Two planetary stages of a conveyor roller's drive run inside one fixed 60-tooth internal gear of module 0.5, greased for life at up to 85 °C, which takes 3.35 Nm at the start and is wanted 50,000 times a year. From its motor-side face, three 24-tooth planets run at 0.7 to 6.7 mm on a 9 mm radius and four 20-tooth planets at 11.5 to 21.5 mm on a 10 mm radius, all with profile shift -0.3; a 27.5 mm carrier disc turns beyond them, and a bearing of 32 mm outside diameter is clamped against the far face at 29 mm. The gear sits in a casing of 40 mm bore, through which three 3 mm pins enter at 25.5 mm, at 90, 210 and 330°, to a radius of 17.5 mm, and the motor's end shield offers a rebate 1.5 mm deep outside 35.2 mm diameter, from 180 to 360°, to set its angle.

Both stages share the same 60 teeth, so one ring 29 mm long replaces two and keeps them on one axis. Its teeth run straight through, which lets it be pressed round a toothed core rod and sintered; cutting internal teeth 50,000 times a year would cost more.

- **Outside:** ground to 39.96 mm, for retaining compound in the casing.
- **Tooth tips:** 29.1 mm across, which leaves 0.8 mm round the carrier disc and a face for the bearing's outer ring to clamp on.
- **Notches:** three, 3 mm wide, open at the output end. They hold the pins, with 3.35 / (3 × 0.0187) = 60 N on each. They are 7 mm long and run past the pins, so the ring's exact depth does not matter. They start at 22 mm, beyond the last planet, so the thinner wall there carries no tooth load.
- **Lugs:** two, 1.2 mm high, stand in the ends of the shield's rebate. They turn the notches under the casing's holes before the pins are driven.

The model, in CadQuery:

```python
"""Ring gear."""

import cadquery as cq
from math import acos, cos, degrees, pi, radians, sin, tan

PLAY = 0.04
END_PLAY = 0.3
CASING_BORE = 40
FIT_D = CASING_BORE - PLAY
PIN_D, PIN_L, PIN_FLOOR, PIN_ANGLES = 3, 5, 17.5, (90, 210, 330)
REBATE_R, REBATE_L = 17.6, 1.5  # the motor end shield's rebate: its inner radius and its depth
MODULE, SHIFT, BACKLASH = 0.5, 0.3, 0.03
RING_Z = 60
RING_L = 29
RING_NOTCH = 7
RING_TIP_D = 29.1


def polar(radius, angle):
    return radius * cos(radians(angle)), radius * sin(radians(angle))


def gear(teeth, shift, backlash, tip, root):
    """Outline of a 20 degree involute gear, with a tooth on +x."""
    pitch, angle = MODULE * teeth / 2, radians(20)
    base = pitch * cos(angle)
    half = (MODULE * (pi / 2 + 2 * shift * tan(angle)) - backlash) / (2 * pitch) + tan(angle) - angle
    flank = [(r, degrees(half - tan(acos(base / r)) + acos(base / r))) for r in (root, (root + tip) / 2, tip)]
    foot, step = flank[0][1], 360 / teeth
    outline = cq.Workplane("XY").moveTo(*polar(root, foot - step))
    for mid in (k * step for k in range(teeth)):
        rising = [polar(r, mid - a) for r, a in flank]
        falling = [polar(r, mid + a) for r, a in reversed(flank)]
        outline = (
            outline.lineTo(*rising[0])
            .threePointArc(rising[1], rising[2])
            .lineTo(*falling[0])
            .threePointArc(falling[1], falling[2])
        )
    return outline.close()


def ring_gaps():
    return (
        gear(RING_Z, -SHIFT, -2 * BACKLASH, tip=MODULE * (RING_Z / 2 + 1.25 - SHIFT), root=RING_TIP_D / 2)
        .extrude(RING_L)
        .rotate((0, 0, 0), (0, 0, 1), 180 / RING_Z)
    )


def ring_notches():
    """The spring pins stand in notches at the ring's unloaded end, and so find it at any depth."""
    return (
        cq.Workplane("XY", origin=(0, 0, RING_L - RING_NOTCH))
        .polarArray(PIN_FLOOR + PIN_L / 2, PIN_ANGLES[0], 360, len(PIN_ANGLES))
        .rect(PIN_L + 0.6, PIN_D)
        .extrude(RING_NOTCH)
        .edges("|Z")
        .fillet(0.3)
    )


def ring_lugs():
    """Two lugs that stand in the ends of the front shield's rebate."""
    x = (REBATE_R + FIT_D / 2 - 0.4) / 2
    return (
        cq.Workplane("XY")
        .pushPoints([(-x, -1.5), (x, -1.5)])
        .rect(1.8, 3)
        .extrude(REBATE_L - END_PLAY, taper=5)
        .mirror("XY")
    )


result = (
    cq.Workplane("XY")
    .circle(FIT_D / 2)
    .extrude(RING_L)
    .cut(ring_gaps())
    .cut(ring_notches())
    .union(ring_lugs())
)
```
